The body of a paddy robot hangs on two straight bars, one along each side, and 1,000 bars are needed a year. Measured from the bar's middle, it passes through 12.2 mm holes in the body's end plates at ±222 mm and ends in 12.2 mm sockets, which run from ±372 to ±408 mm and are each crossed by an M4 bolt at ±386 mm; the sockets belong to sleeves on upright posts at ±420 mm. Against the outside of each plate sits a collar, 20 mm long with a 12.1 mm bore, which an M4 set screw at ±238 mm clamps to the bar, so that the body can't slide along it. Each plate puts 30 N on the bar when the body hangs in air, three times that when it is set down hard, and the whole robot is carried by hand, so weight counts.

The bar bends between the posts. Each plate's 30 N acts 198 mm from a post, so the moment is 30 x 198 = 5,940 N mm.

I take 12 mm tube with a 2 mm wall. It keeps 80 % of a solid bar's stiffness at 56 % of its weight, and saves about 110 g on each. The stress is 5,940 / 136 = 44 MPa, or 131 MPa when the body is set down hard, and 6061-T6 takes that without a bend. The plates sink about 6 mm in air, and can sink nearly as far at work, since the posts stand on the robot's float and the body still hangs from them. I accept that, as it is less than one 10 mm step of the posts' height holes.

The length is 816 mm, from socket floor to socket floor. A 4.5 mm hole 22 mm from each end takes the bolt; it is only 34 mm from the post, where the moment is small. Sawing and two drilled holes are all the work, and anodising keeps off the mud's corrosion.

The model, in FreeCAD:

```python
"""Rod."""

import FreeCAD as App
import Part
from FreeCAD import Vector

POST_Y = 420
M4_CLEAR = 4.5
TEE_FLOOR = 12
TEE_BOLT_Y = 34
ROD_D = 12
ROD_WALL = 2
ROD_L = 2 * (POST_Y - TEE_FLOOR)
SIDES = (-1, 1)


def ring(outer, inner, length, z=0):
    base = Vector(0, 0, z)
    return Part.makeCylinder(outer / 2, length, base).cut(Part.makeCylinder(inner / 2, length, base))


rod = ring(ROD_D, ROD_D - 2 * ROD_WALL, ROD_L, -ROD_L / 2)
for end in SIDES:
    start = Vector(-ROD_D, 0, end * (POST_Y - TEE_BOLT_Y))
    rod = rod.cut(Part.makeCylinder(M4_CLEAR / 2, 2 * ROD_D, start, Vector(1, 0, 0)))

result = rod
Part.show(result)
```
